This pulley sits on a mower engine's shaft and drives the generator by one XPA V-belt, 12.7 mm wide.

The engine is governed to 2,300 rpm, and the generator should turn at about 4,300. Its pulley has a pitch diameter of 75 mm and stands 245 mm away. The shaft is 25.4 mm thick, with a 6.35 mm square key that stands 2.75 mm proud. Above is the shaft's collar, 42 mm across. The cutter's hub, 50 mm across, ends 20 mm below that collar, and the central cutter bolt draws the whole stack together. The key starts 4 mm below the collar. The sides of the engine's seat stand 126 mm either side of the shaft.

The generator takes up to 3.1 kW. Dust and heat under the engine. 300 a year.

The speeds fix the size: 75 × 4,300 / 2,300 is 140 mm of pitch diameter, or 145.6 mm outside, well within the seat.

At 20 mm wide, the pulley fills the space between collar and hub. The cutter bolt clamps it there, so it needs neither a boss nor a set screw.

It drives with 3,100 W / 241 rad/s = 13 N m. About 13 mm of the key's straight side lies in the pulley, and the pressure on it is 29 MPa. C45 takes that easily.

I turn it from bar. The rim, the groove and the bore are cut in one set-up, so the belt runs true to the shaft; the chucking stock is faced off afterwards. The groove has a 38 degree angle, as the standard asks at this diameter, and is 13.8 mm deep. The web stays solid, at about 2.2 kg.

The part in CadQuery (millimetres):

```python
"""Engine pulley. z runs up the shaft from the middle of the groove; the upper face, at z = 10, meets the shaft's collar."""

import math
import cadquery as cq

EDGE = 0.5  # chamfer of turned edges
KEY_QUARTER = (6.35, 6.35, 50)
KEY_PLAY = 0.05
CRANKSHAFT_D = 25.4
BELT_W = 12.7
BELT_PITCH_H = 2.8
BIG_GROOVE = 38
PULLEY_BIG = 140
PULLEY_W = 20
PULLEY_GROOVE = 13.8


def pulley_rim(pitch_d, angle):
    """The rim of a pulley with one SPA groove, from the upper face down."""
    top = pitch_d / 2 + BELT_PITCH_H
    floor = BELT_W / 2 - PULLEY_GROOVE * math.tan(math.radians(angle / 2))
    half = [(top - EDGE, PULLEY_W / 2), (top, PULLEY_W / 2 - EDGE), (top, BELT_W / 2), (top - PULLEY_GROOVE, floor)]
    return half + [(r, -z) for r, z in half[::-1]]


QUARTER_KEYWAY = CRANKSHAFT_D / 2 + 3


def make_engine_pulley():
    profile = [
        (CRANKSHAFT_D / 2, PULLEY_W / 2 - EDGE),
        (CRANKSHAFT_D / 2 + EDGE, PULLEY_W / 2),
        *pulley_rim(PULLEY_BIG, BIG_GROOVE),
        (CRANKSHAFT_D / 2, -PULLEY_W / 2),
    ]
    keyway = cq.Workplane("XY").box(QUARTER_KEYWAY, KEY_QUARTER[0] + KEY_PLAY, PULLEY_W, centered=(False, True, True))
    return (
        cq.Workplane("XZ")
        .polyline(profile)
        .close()
        .revolve(360, (0, 0, 0), (0, 1, 0))
        .cut(keyway)
    )


result = make_engine_pulley()
```
